We need 20,000 end plates a year for the back of a servo motor. Each holds the rear bearing and carries the encoder. Take the frame's rear face as z = 0, positive rearward.

The frame is 130 mm across its flats, each 85 mm wide, with a 122.5 mm bore. Its corners are recessed so that the motor's mounting bolts can be reached from behind, and the plate must leave them free. Four M5 bolts pass through on a 137 mm circle, first at 30°; a 4 mm pin at -30° stands 2.2 mm proud. The bearing is 47 mm outside, z -12.5 to 1.5. It must slide about 0.1 mm as the motor warms, against a 130 N wave spring that needs 2 mm behind it. Radial load is 630 N.

The encoder seats at z = 4, with a 68 mm bore 4 mm deep and an O-ring in its mouth. Its four M4 screws, on a 90 mm circle at 45°, reach z = -2.2, and its 4 mm pin at (35.6, -23) stands 2.2 mm proud. A 19 mm slider turns on the axis from z = 2.3 rearward. The winding's connection board, a ring with a 66 mm bore, lies at z -13 to -11.4. Its soldered tails, 50 mm or more from the axis, reach z = -10.1; a lead connector at the top, 15 mm wide and 35 to 54 mm from the axis, reaches z = -6.2. The frame joint and the encoder joint must keep out water jets.

The bearing lies mostly inside the motor and the encoder outside, so the plate between them can be thin. It is an A380 die casting, 4 mm thick, turned on both sides so that bearing seat, frame spigot and encoder pilot run true.

The hub reaches forward to z = -12.5, with eight sloping ribs around it. Its seat is 47.02 mm, which leaves the bearing 0.02 mm of play so that it can slide, and its floor at z = 3.5 gives the spring its 2 mm. A 22 mm opening lets the slider turn.

The encoder's screws go 6.2 mm deep, more than the plate has. Four bosses on its inner side take threads 7.3 mm deep and keep the holes blind, so no water enters there. The bosses end at z = -6.3, 3.8 mm clear of the winding's tails. The spigot is 122.48 mm across, 6 mm long and grooved for a 1.5 mm O-ring. The encoder pilot is 67.98 mm across and 3.5 mm high.

The model, in CadQuery:

```python
"""Rear bracket, about the motor's axis with y up. Here z counts rearward from the motor's flange face, so the frame's rear face is at z = 126.5."""

import math
import cadquery as cq

SIDE = 130
STOCK = 0.5  # on cast faces that are machined
DRAFT_IN = 3
ROOT_R = 0.6
LEAD_IN = 0.5
PITCH = {2: 0.4, 3: 0.5, 4: 0.7, 5: 0.8}
CLEARANCE = {2: 2.2, 3: 3.4, 4: 4.5, 5: 5.5}
FRAME_REAR = 126.5
FLAT_W, RECESS_R, EDGE_R = 85, 13, 1
BOLT_PCD, BOLT_ANGLE = 137, 30
REAR_BORE = 122.5
SPIGOT_L, SPIGOT_PLAY, SPIGOT_WALL = 6, 0.02, 3.5  # the play is about the mean of H7/js6, all drawn on the spigot
CORD_GROOVE_W = 2.15
CORD_GROOVE_DEPTH = 1.15
PIN_SEAT = (4.2, 2.6)
REAR_BEARING, REAR_BEARING_AT = (20, 47, 14, 28.6), 114
BEARING_PLAY = 0.02
REAR_BEARING_END = REAR_BEARING_AT + REAR_BEARING[2]
SPRING_ROOM = 2
REAR_RIBS = 8
RIB_T = 3
REAR_FACE, SEAM_W = 130.5, 0.6
BASE_PCD = 90
BASE_PILOT_D, BASE_PILOT_H, BASE_SCREW_TAP = 68, 3.5, 7.3
COVER_SCREW_AT = (35.6, 23)


def circle_of(diameter, count, start=0):
    angles = [math.radians(start + 360 * k / count) for k in range(count)]
    return [(diameter / 2 * math.cos(a), diameter / 2 * math.sin(a)) for a in angles]


BOLTS = circle_of(BOLT_PCD, 4, BOLT_ANGLE)
FRAME_PIN = circle_of(BOLT_PCD, 4, -BOLT_ANGLE)[0]
BASE_PIN = (COVER_SCREW_AT[0], -COVER_SCREW_AT[1])
BASE_HOLES = circle_of(BASE_PCD, 4, 45)
REAR_SPIGOT_R = (REAR_BORE - SPIGOT_PLAY) / 2
REAR_SPIGOT_END = FRAME_REAR - SPIGOT_L
REAR_CORD_AT = FRAME_REAR - SPIGOT_L / 2
SPRING_FLOOR = REAR_BEARING_END + SPRING_ROOM
BASE_PILOT_R, BASE_PILOT_END = (BASE_PILOT_D - SPIGOT_PLAY) / 2, REAR_FACE + BASE_PILOT_H


def boss_contour(inner, radius, end, root, outer):
    """End face, lead-in, diameter and shoulder of a spigot."""
    way = math.copysign(LEAD_IN, root - end)
    return [(inner, end), (radius - LEAD_IN, end), (radius, end + way), (radius, root), (outer, root)]


def seat_contour(outer, radius, mouth, floor, inner):
    """Mouth, lead-in, bore and floor of a seat."""
    way = math.copysign(LEAD_IN, floor - mouth)
    return [(outer, mouth), (radius + LEAD_IN, mouth), (radius, mouth + way), (radius, floor), (inner, floor)]


REAR_SPIGOT = boss_contour(56, REAR_SPIGOT_R, REAR_SPIGOT_END, FRAME_REAR, 79)
REAR_SEAT = seat_contour(29, (REAR_BEARING[1] + BEARING_PLAY) / 2, REAR_BEARING_AT, SPRING_FLOOR, 17)
REAR_PILOT = boss_contour(29, BASE_PILOT_R, BASE_PILOT_END, REAR_FACE, 53)
REAR_CORD_GROOVE = (REAR_BORE / 2 - CORD_GROOVE_DEPTH, REAR_CORD_AT - CORD_GROOVE_W / 2, REAR_CORD_AT + CORD_GROOVE_W / 2)


def figure(points):
    """A closed figure through (x, y), or (x, y, radius) at a rounded corner."""
    area = sum(a[0] * b[1] - a[1] * b[0] for a, b in zip(points, points[1:] + points[:1]))
    corners = [p[:2] for p in (points if area > 0 else points[::-1])]
    sketch = cq.Sketch().polygon(corners + corners[:1])
    for x, y, radius in (p for p in points if len(p) == 3):
        sketch = sketch.vertices(cq.selectors.NearestToPointSelector((x, y, 0))).fillet(radius).reset()
    return sketch


def half_section(points):
    """A half section (r, z), to be revolved about z."""
    return cq.Workplane("XZ").placeSketch(figure(points))


def turned_off(contour, beyond):
    """The section between a turned contour and the station beyond its face."""
    return half_section([*contour, (contour[-1][0], beyond), (contour[0][0], beyond)])


def groove_section(groove):
    floor, first, second = groove
    return half_section([(floor, first), (floor + 5, first), (floor + 5, second), (floor, second)])


def body_outline(inset=0.0):
    """Four flats, with the corners recessed for the mounting bolts."""
    a, b, recess = SIDE / 2 - inset, FLAT_W / 2 - inset, RECESS_R + inset
    return figure([
        (a, -b, EDGE_R), (a, b, EDGE_R), (b, b, recess),
        (b, a, EDGE_R), (-b, a, EDGE_R), (-b, b, recess),
        (-a, b, EDGE_R), (-a, -b, EDGE_R), (-b, -b, recess),
        (-b, -a, EDGE_R), (b, -a, EDGE_R), (b, -b, recess),
    ])


def tapped_hole(size, depth):
    """A blind thread from z = 0 down, with the tap's run-out and the drill's point."""
    core, end = (size - PITCH[size]) / 2, depth + 1.5 * PITCH[size]
    return half_section([(0, 0), (size / 2, 0), (size / 2, -depth), (core, -depth), (core, -end), (0, -end - 0.6 * core)]).revolve()


def post(diameter, height, draft):
    """A drafted boss or core pin that stands on z = 0; a negative height hangs from there."""
    tip = diameter / 2 - abs(height) * math.tan(math.radians(draft))
    return half_section([(0, 0), (diameter / 2, 0), (tip, height), (0, height)]).revolve()


def at_points(body, points, station):
    """Copies of a body at points (x, y) of a station."""
    shape = body.val()
    return (
        cq.Workplane("XY", origin=(0, 0, station))
        .pushPoints(points)
        .eachpoint(lambda loc: shape.moved(loc), True)
    )


def root_edge(casting, station):
    """The circle where a spigot stands on the face at a station."""
    level = cq.selectors.BoxSelector((-SIDE, -SIDE, station - 0.01), (SIDE, SIDE, station + 0.01))
    return casting.edges(level).edges(cq.selectors.LengthNthSelector(-1))


def add_rooted(casting, added):
    """Add bodies to a casting, with a fillet where they meet it."""
    bodies = (casting.val(), cq.Compound.makeCompound(added.vals()))

    def is_root(edge):
        middle = cq.Vertex.makeVertex(*edge.positionAt(0.5).toTuple())
        return all(middle.distance(body) < 1e-3 for body in bodies)

    return casting.union(added).edges().filter(is_root).fillet(ROOT_R)


def rib(inner, outer, root, inner_top, outer_top):
    """A drafted rib along x that stands on the station root; its crest may slope."""
    ends = []
    for radius, top in ((inner, inner_top), (outer, outer_top)):
        crest = RIB_T / 2 - abs(top - root) * math.tan(math.radians(DRAFT_IN))
        ends.append(cq.Wire.makePolygon(
            [(radius, -crest, top), (radius, crest, top), (radius, RIB_T / 2, root), (radius, -RIB_T / 2, root)], close=True))
    return cq.Solid.makeLoft(ends)


def rear_casting():
    """End plate with spigot, bearing hub and the encoder's pilot, parted at the seam."""
    seam, spigot_in = FRAME_REAR + SEAM_W, REAR_BORE / 2 - SPIGOT_WALL
    at_seam = cq.Workplane("XY", origin=(0, 0, seam))
    casting = (
        at_seam.placeSketch(body_outline()).extrude(REAR_FACE - seam, taper=2)
        .faces(">Z").edges().fillet(0.8)
    )
    casting = casting.union(
        cq.Workplane("XY", origin=(0, 0, seam)).placeSketch(body_outline(SEAM_W)).extrude(-SEAM_W - STOCK, taper=5)
    )
    casting = casting.union(
        half_section([(0, REAR_FACE), (52, REAR_FACE), (51.5, REAR_FACE + STOCK), (BASE_PILOT_R + 0.7, REAR_FACE + STOCK, 0.8),
                      (BASE_PILOT_R + 0.4, BASE_PILOT_END + STOCK), (0, BASE_PILOT_END + STOCK)]).revolve()
    )
    for pin in (post(REAR_BORE + 2 * STOCK + 0.4, -SPIGOT_L, 2), post(56, REAR_BEARING_AT - FRAME_REAR, 2)):
        casting = casting.union(pin.translate((0, 0, FRAME_REAR - STOCK)))
    casting = root_edge(casting, FRAME_REAR - STOCK).fillet(ROOT_R)
    # Room for the connection board, the hollow of the pilot, and the cored bores
    casting = casting.cut(
        half_section([(28, FRAME_REAR, 1.5), (spigot_in - 0.3, FRAME_REAR, 1.5), (spigot_in + 0.7, 113), (27.2, 113)]).revolve()
    )
    casting = casting.cut(
        half_section([(0, 113), (23.1, 113), (22.4, SPRING_FLOOR - STOCK, 0.8), (18, SPRING_FLOOR - STOCK), (17.9, SPRING_FLOOR + 0.7, 0.8), (11, SPRING_FLOOR + 0.7),
                      (11.2, 133.2), (26.5, 133.2, 1), (26.8, REAR_FACE, 1), (30.5, REAR_FACE, 1), (30.9, 135), (0, 135)]).revolve()
    )
    blade = rib(26, 42, FRAME_REAR + 1, 117, FRAME_REAR - 1)
    ribs = cq.Workplane("XY").polarArray(0, 22.5, 360, REAR_RIBS).eachpoint(lambda loc: blade.moved(loc), True)
    casting = add_rooted(casting, ribs)
    return add_rooted(casting, at_points(post(9, -7.3, DRAFT_IN), BASE_HOLES, FRAME_REAR + 1))


bracket = rear_casting()
for contour, beyond in ((REAR_SPIGOT, 112), (REAR_SEAT, 112), (REAR_PILOT, 136)):
    bracket = bracket.cut(turned_off(contour, beyond).revolve())
bracket = bracket.cut(groove_section(REAR_CORD_GROOVE).revolve())
bracket = (
    bracket.copyWorkplane(cq.Workplane("XY", origin=(0, 0, REAR_FACE)))
    .pushPoints(BOLTS)
    .hole(CLEARANCE[5])
)
bracket = bracket.cut(at_points(tapped_hole(4, BASE_SCREW_TAP), BASE_HOLES, REAR_FACE))
# The flat-bottomed holes that the clocking pins slip into
bracket = bracket.cut(cq.Workplane("XY", origin=(*BASE_PIN, REAR_FACE)).circle(PIN_SEAT[0] / 2).extrude(-PIN_SEAT[1]))
bracket = bracket.cut(cq.Workplane("XY", origin=(*FRAME_PIN, FRAME_REAR)).circle(PIN_SEAT[0] / 2).extrude(PIN_SEAT[1]))

result = bracket
```
